On top of a servo motor sits its power receptacle, and this part raises it to make room for the leads. Heights are from the motor's flat roof, positions from the receptacle's centre.

The receptacle has a 34.9 square flange with four M3 holes, 26.97 apart each way, and a barrel 25.4 across that hangs 7 mm below the flange. The roof has M3 threads at the same places, a lead bush with a 14 mm rim centred 6 mm to the rear, and an earth screw with an 8 mm head at 5 to the side and 7.5 to the front.

Four 1.5 mm leads need spare length inside, so that their contacts can be fitted with the receptacle held 30 mm off. Splash must stay out at both joints, and the receptacle's shell must be earthed through the part. The shell has a finish, so a serrated washer goes under each screw's head; the roof is bare metal under the part. The flange may sit up to 22.5 mm high, since the receptacle rises 22 mm from there and the motor may be 174 high; the roof is 49 wide. 3,000 a year.

The leads set the height. At 22.1 mm, 15 mm remains below the barrel, where each lead lies in part of a coil. That is also within the 22.5 allowed, but with only 0.4 to spare.

The part is die-cast in A380 with all its holes, which at this volume leaves only the two ends to face and rebate. The bore tapers from 28.6 at the foot to 27 at the top: it takes in bush and earth screw below and clears the barrel above. The screw holes taper from 5 mm to about 3.6 and guide long M3 screws through to the roof.

A gasket would keep the metal apart and let the screws slacken. So each end has a rebate 1.15 deep for a 1.5 mm O-ring, which is squeezed by 23% while the metal round it touches. The receptacle stands on a raised land, 35.3 square at its top, that is left bare of paint. The shell's own finish may still insulate it there, so the serrated washers bite through that finish, and the screws carry the earth through the part to the roof. Foot and tower are drafted, and the top edge is rounded.

The part in CadQuery (millimetres):

```python
"""Power block."""

import math
import cadquery as cq

STOCK = 0.6  # on cast faces that are machined
BLOCK_W = 39.5
BLOCK_H = 21.3
BLOCK_FOOT_W = 42
BLOCK_FOOT_H = 6.3
BLOCK_CORNER = 3
BLOCK_BLEND = 1
LAND_W, LAND_H, LAND_CORNER = 35.5, 0.8, 4  # bare metal under the receptacle's flange
BLOCK_TOP = BLOCK_H + LAND_H
BLOCK_BORE = 28.6
BLOCK_HOLE = 5  # cored, narrowing downward to clear an M3 screw
REBATE_D = 32.2
REBATE_DEPTH = 1.15
SHELL_REBATE_D = 30.2
POWER_SHELL = (34.9, 26.97, 28.575, 24.1, 25.4, 2.4, 0)  # size 18, 1 1/8-18 UNEF; its crimp contacts click in from behind


def pinwheel(x, y):
    return [(x, y), (-y, x), (-x, -y), (y, -x)]


def lean(depth, angle):
    """How far a drafted face moves over a depth."""
    return depth * math.tan(math.radians(angle))


POWER_SCREWS = pinwheel(POWER_SHELL[1] / 2, POWER_SHELL[1] / 2)


def drafted(width, corner, start, end, angle):
    """A body that narrows from its plan at z = start to z = end."""
    plan = cq.Sketch().rect(width, width).vertices().fillet(corner)
    return cq.Workplane("XY", origin=(0, 0, start)).placeSketch(plan).extrude(end - start, taper=angle)


def core_pin(d, start, end, angle=2):
    """A tapered pin of the die, d across at z = start."""
    return (
        cq.Workplane("XZ")
        .polyline([(0, start), (d / 2, start), (d / 2 - lean(abs(end - start), angle), end), (0, end)])
        .close()
        .revolve(360, (0, 0, 0), (0, 1, 0))
    )


def block_casting():
    foot = drafted(BLOCK_FOOT_W, BLOCK_CORNER + 0.5, -STOCK, BLOCK_FOOT_H, 6)
    tower = drafted(BLOCK_W, BLOCK_CORNER, BLOCK_FOOT_H, BLOCK_H, 1.5)
    land = drafted(LAND_W, LAND_CORNER, BLOCK_H, BLOCK_TOP + STOCK, 8)
    casting = (
        foot.union(tower)
        .faces(">Z")
        .edges()
        .fillet(BLOCK_BLEND)
        .union(land)
        .cut(core_pin(BLOCK_BORE, -STOCK, BLOCK_TOP + STOCK))
    )
    screw_pin = core_pin(BLOCK_HOLE, BLOCK_TOP + STOCK, -STOCK, 1.8)
    for x, y in POWER_SCREWS:
        casting = casting.cut(screw_pin.translate((x, y, 0)))
    return casting


result = (
    block_casting()
    .intersect(cq.Workplane("XY").box(2 * BLOCK_W, 2 * BLOCK_W, BLOCK_TOP, centered=(True, True, False)))
    .cut(cq.Workplane("XY").circle(REBATE_D / 2).extrude(REBATE_DEPTH))
    .cut(cq.Workplane("XY", origin=(0, 0, BLOCK_TOP)).circle(SHELL_REBATE_D / 2).extrude(-REBATE_DEPTH))
)
```
